The back fin of a fish-shaped underwater drone doubles as its emergency stop. While it is in place, its magnet holds a reed switch shut through the hull; without it the drives lose power.

Requirements, with x forward and z up from the body's axis:

- Two blind sockets in the hull: 14 mm bore at x = 298 and 7 mm at x = 313, both to z = 139. The larger has a tapered mouth.
- The back's surface is at z = 151, 158 and 148 at x = 235, 284 and 360.
- The switch lies under the hull at x = 310, z = 131, and closes at 1 mT. The magnet is 8 mm in diameter and 20 long.
- A gloved hand pulls the fin out without tools, also under water. It must stay in at 4 knots, with 10 N from the side.
- If the fin is knocked off, the drives must stop too.
- 10 a year, in sea water and sun.

Two things settle this fin: it must come out by hand, and breaking it must work like pulling it.

It is printed in PA12 powder, since blade, pegs and the long magnet hole come out in one piece without supports. The blade stands 94 mm above the back, enough to grip, and tapers from 16 mm thick at the root to 3 at the tip. Its root is cut to the back's curve.

Two pegs, 13.6 and 6.6 mm, stop it turning. The larger carries a 1.5 mm O-ring in a groove of 11.6 mm root. That squeezes the ring by 0.3 mm a side, which holds the fin by friction. A 1.2 mm flute runs under the ring, so water can enter the blind socket as the peg leaves.

The 8.2 mm magnet hole runs up through the peg to z = 177. The magnet sits at its top, from z = 157, inside the blade. It must be set in epoxy, which also keeps the sea off it: the hole is open below, and a loose magnet would drop into the socket and could hold the switch shut after the fin is pulled. If the pegs snap at the hull, the magnet goes with the blade.

CAD program (FreeCAD, mm):

```python
"""Dorsal fin. The stop key: it plugs into the hull on an O-ring, under which a flute vents the socket.
Its magnet is up in the blade, so a fin that snaps off at its pegs stops the drives too."""

import math
import FreeCAD as App
import Part
from FreeCAD import Vector

BODY = [  # half widths are those that displace the vehicle's mass
    (-614, 31, -31, 31, 0, 2.0, 2.0, 0),
    (-605, 36, -39, 39, 0, 2.2, 2.2, 0),
    (-585, 40, -45, 45, 0, 2.4, 2.4, 0),
    (-545, 41, -47, 47, 0, 2.4, 2.4, 0),
    (-520, 43, -51, 50, 0, 2.3, 2.3, 0),
    (-475, 50, -62, 56, 0, 2.3, 2.2, 0),
    (-435, 62, -84, 63, -4, 2.3, 2.2, 0),
    (-375, 71, -88, 72, -4, 2.3, 2.2, 0),
    (-335, 79, -97, 79, -5, 2.3, 2.2, 0),
    (-190, 106, -126, 109, -5, 2.3, 2.2, 0),
    (-105, 120, -146, 127, -5, 2.4, 2.3, 0),
    (-50, 128, -154, 136, -4, 2.5, 2.4, 0),
    (40, 134, -156, 146, 0, 2.8, 2.5, 0),
    (180, 134, -156, 149, 0, 3.0, 2.5, 0),
    (235, 134, -154, 151, 0, 3.0, 2.5, 0),
    (284, 134, -152, 158, 0, 2.9, 2.5, 0),
    (360, 131, -143, 148, 0, 3.0, 2.5, 0),
    (440, 123, -128, 137, 0, 2.9, 2.5, 0),
    (520, 112, -118, 125, 0, 2.6, 2.5, 0),
    (565, 107, -117, 115, 2, 2.3, 2.5, 5),
    (610, 102, -116, 104, 4, 2.1, 2.5, 18),
    (640, 97, -108, 95, 6, 2.0, 2.3, 23),
    (662, 90, -77, 87, 8, 2.0, 2.0, 22),
    (685, 81, -53, 78, 11, 2.0, 1.9, 18),
    (725, 58, -26, 61, 16, 2.0, 1.9, 10),
    (760, 31, -3, 44, 21, 2.0, 2.0, 2),
    (774, 16, 9, 35, 22, 2.0, 2.0, 0),
    (780, 4, 18, 26, 22, 2.0, 2.0, 0),
]
DORSAL = [(144, 326, 267, 16, 0), (168, 321, 267, 15, 0), (211, 303, 264, 11, 0), (240, 282, 258, 7, 0), (248, 274, 256, 5, 0), (251, 269, 258, 3, 0)]
DORSAL_PEGS = ((298, 14), (313, 7))
DORSAL_SEAT = 155
DORSAL_SOCKET = 16
STOP_MAGNET_D = 8
STOP_MAGNET_L = 20
STOP_MAGNET_Z = 157


def between(rows, x):
    """The row at x, on curves that pass through the given rows and never overshoot them."""
    k = min(max(sum(r[0] <= x for r in rows) - 1, 0), len(rows) - 2)

    def rate(i):
        return [(b - a) / (rows[i + 1][0] - rows[i][0]) for a, b in zip(rows[i], rows[i + 1])]

    def slope(i):
        return [2 * p * q / (p + q) if p * q > 0 else 0 for p, q in zip(rate(max(i - 1, 0)), rate(min(i, len(rows) - 2)))]

    h = rows[k + 1][0] - rows[k][0]
    t = (x - rows[k][0]) / h
    return [(1 + 2 * t) * (1 - t) ** 2 * a + t * (1 - t) ** 2 * h * p + t * t * (3 - 2 * t) * b + t * t * (t - 1) * h * q
            for a, b, p, q in zip(rows[k], rows[k + 1], slope(k), slope(k + 1))][1:]


def on_skin(x, turn):
    """A point of the port side; turn runs from -pi/2 at the keel to pi/2 on the back."""
    half, keel, back, mid, above, below, chine = between(BODY, x)
    c, s = math.cos(turn), math.sin(turn)
    n, high = (above, back - mid) if s > 0 else (below, mid - keel)
    r = (abs(c) ** n + abs(s) ** n) ** (-1 / n)
    return Vector(x, (half - chine) * r * c + chine * c / (1 + (s / 0.3) ** 2), mid + high * r * s)


def clamped_spline(points, start, end):
    """A cubic spline through the points, one unit of parameter apart, with these end derivatives."""
    last = len(points) - 1
    poles = [points[0], points[0] + start / 3, *points[1:-1], points[-1] - end / 3, points[-1]]
    for _ in range(40):  # each sweep brings the poles closer to a curve through the points
        for i in range(1, last):
            a = 1 / 4 if i == 1 else 1 / 6
            c = 1 / 4 if i == last - 1 else 1 / 6
            poles[i + 1] = (points[i] - poles[i] * a - poles[i + 2] * c) * (1 / (1 - a - c))
    curve = Part.BSplineCurve()
    curve.buildFromPolesMultsKnots(poles, [4] + [1] * (last - 1) + [4], [float(k) for k in range(last + 1)], False, 3)
    return curve.toShape()


def flank(x, side):
    """Half a section, from the keel to the back."""
    turns = [math.pi / 4 * (u + u ** 3) for u in (k / 10 for k in range(-10, 11))]
    points = [Vector(x, side * p.y, p.z) for p in (on_skin(x, t) for t in turns)]
    ways = [Vector(0, 1.1 * side * (points[1] - points[0]).Length, 0), Vector(0, -1.1 * side * (points[-1] - points[-2]).Length, 0)]
    return clamped_spline(points, *ways)


def stations(aft, fore, step=12):
    count = max(round((fore - aft) / step), 2)
    return [aft + (fore - aft) * k / count for k in range(count + 1)]


def crowded(xs):
    """More stations toward both ends, where a loft would otherwise swell."""
    more = [(0, 1, 0.2), (0, 1, 0.55), (1, 2, 0.5), (-2, -3, 0.5), (-1, -2, 0.55), (-1, -2, 0.2)] * (len(xs) > 4)
    return sorted(xs + [xs[i] + (xs[j] - xs[i]) * part for i, j, part in more if abs(xs[j] - xs[i]) > 6])


def envelope(xs):
    """The body between the first and the last station."""
    return Part.makeLoft([Part.Wire([flank(x, 1), flank(x, -1)]) for x in crowded(xs)], True, False, False, 8)


def foil(lead, trail, thick, droop=0, edge=0.6):
    """A NACA four-digit section along x, with a trailing edge thick enough to make."""
    half = [(lead - (lead - trail) * u * u, thick * 5 * (0.2969 * u - 0.126 * u ** 2 - 0.3516 * u ** 4 + 0.2843 * u ** 6 - 0.1015 * u ** 8) + edge * u * u)
            for u in (1, 0.88, 0.72, 0.55, 0.36, 0.17)]
    points = [*(Vector(x, -y - droop, 0) for x, y in half), Vector(lead, -droop, 0), *(Vector(x, y - droop, 0) for x, y in half[::-1])]
    curve = Part.BSplineCurve()
    curve.interpolate(Points=points, Parameters=[float(k) for k in range(len(points))])
    return Part.Wire([curve.toShape(), Part.LineSegment(points[-1], points[0]).toShape()])


def blade(rows, count=20):
    """A fin along z; its sections crowd toward the tip."""
    spans = [rows[0][0] + (rows[-1][0] - rows[0][0]) * math.sin(1.4 * k / count) / math.sin(1.4) for k in range(count + 1)]
    return Part.makeLoft([foil(*between(rows, s)).translated(Vector(0, 0, s)) for s in spans], True, False, False, 8)


DORSAL_PEG_END = DORSAL_SEAT - DORSAL_SOCKET + 0.5
DORSAL_RING_Z = DORSAL_PEG_END + 4

(main, main_d), _ = DORSAL_PEGS
fin = blade(DORSAL).cut(envelope(stations(250, 340, 15)))
for x, d in DORSAL_PEGS:
    fin = fin.fuse(Part.makeCylinder((d - 0.4) / 2, DORSAL_SOCKET + 4, Vector(x, 0, DORSAL_PEG_END)))
fin = fin.removeSplitter()

ring_base = Vector(main, 0, DORSAL_RING_Z - 1.1)
ring = Part.makeCylinder(main_d / 2, 2.2, ring_base).cut(Part.makeCylinder(main_d / 2 - 1.2, 2.2, ring_base))
fin = fin.cut(ring)

flute = Part.makeBox(1.8, 1.2, DORSAL_RING_Z + 3 - DORSAL_PEG_END, Vector(main - main_d / 2, -0.6, DORSAL_PEG_END))
fin = fin.cut(flute)

magnet = Part.makeCylinder((STOP_MAGNET_D + 0.2) / 2, STOP_MAGNET_Z + STOP_MAGNET_L - DORSAL_PEG_END, Vector(main, 0, DORSAL_PEG_END))
fin = fin.cut(magnet)

result = fin.removeSplitter()
Part.show(result)
```
